Stones must not fly out at the front or rear of a mower deck, yet the deck has to pass over standing grass. This part closes the opening. It hangs on the outside of a steel lip across a deck 614 mm wide, from five M6 bolts at a pitch of 143 mm. Below the bolts' line, the lip ends at 22 mm and the blades sweep between 93 and 97 mm; their tips come within 60 mm of the lip's outer face. The part must hang lower than the blades, and must not reach them if an obstacle pushes it inwards. The top of the lip leaves 20 mm above the bolts. Under the bolts' heads a steel strip, 3 mm thick and as wide as the deck, clamps the part to the lip from 20 mm below the bolts to 18 mm above them. It works from -10 to 50 °C in sun and wet; 400 a year.

It has to yield to grass and spring back, so I use 4 mm EPDM, which stands sun and water. It is cut from the roll with its holes on a steel-rule die, a cheap tool for a flat shape.

The height follows from the blades. The flap ends 112 mm below the bolts, 15 mm lower than the cut. Folded inwards about the lip's edge, its free 90 mm reaches sqrt(90² - 71²) = 55 mm at the blades' top face, short of the 60 mm to the tips. With 95 mm it would reach 63 mm and be struck.

It covers the full 614 mm and rises 18 mm above the bolts, to give the clamp some rubber on both sides. The five holes are 6.6 mm, and the corners have a 3 mm radius.

The part in FreeCAD (millimetres):

```python
"""Flap."""

import FreeCAD as App
import Part
from FreeCAD import Vector

HEAVY = 4
CLEAR = {3: 3.4, 4: 4.5, 5: 5.5, 6: 6.6, 8: 9, 10: 11, 12: 13.5}  # ISO 273 medium
DECK_HALF = 307
FLAP_Z = 60
STRIP_TOP_Z = 190
FLAP_BOLT_Z = 172
FLAP_BOLTS, FLAP_CORNER = [143 * k for k in range(-2, 3)], 3


def block(x0, x1, y0, y1, z0, z1, radius=0):
    box = Part.makeBox(x1 - x0, y1 - y0, z1 - z0, Vector(x0, y0, z0))
    if not radius:
        return box
    upright = [e for e in box.Edges if e.BoundBox.ZLength > (z1 - z0) / 2]
    return box.makeFillet(radius, upright)


def rounds(d, start, end, spots=((0, 0),)):
    """Cylinders at spots of the XY plane, between two heights over it."""
    return [Part.makeCylinder(d / 2, end - start, Vector(x, y, start)) for x, y in spots]


low = FLAP_Z
thickness = HEAVY

strip = block(-DECK_HALF, DECK_HALF, low - FLAP_BOLT_Z, STRIP_TOP_Z - FLAP_BOLT_Z, 0, thickness, FLAP_CORNER)
strip = strip.cut(rounds(CLEAR[6], 0, thickness, [(x, 0) for x in FLAP_BOLTS]))

result = strip
Part.show(result)
```
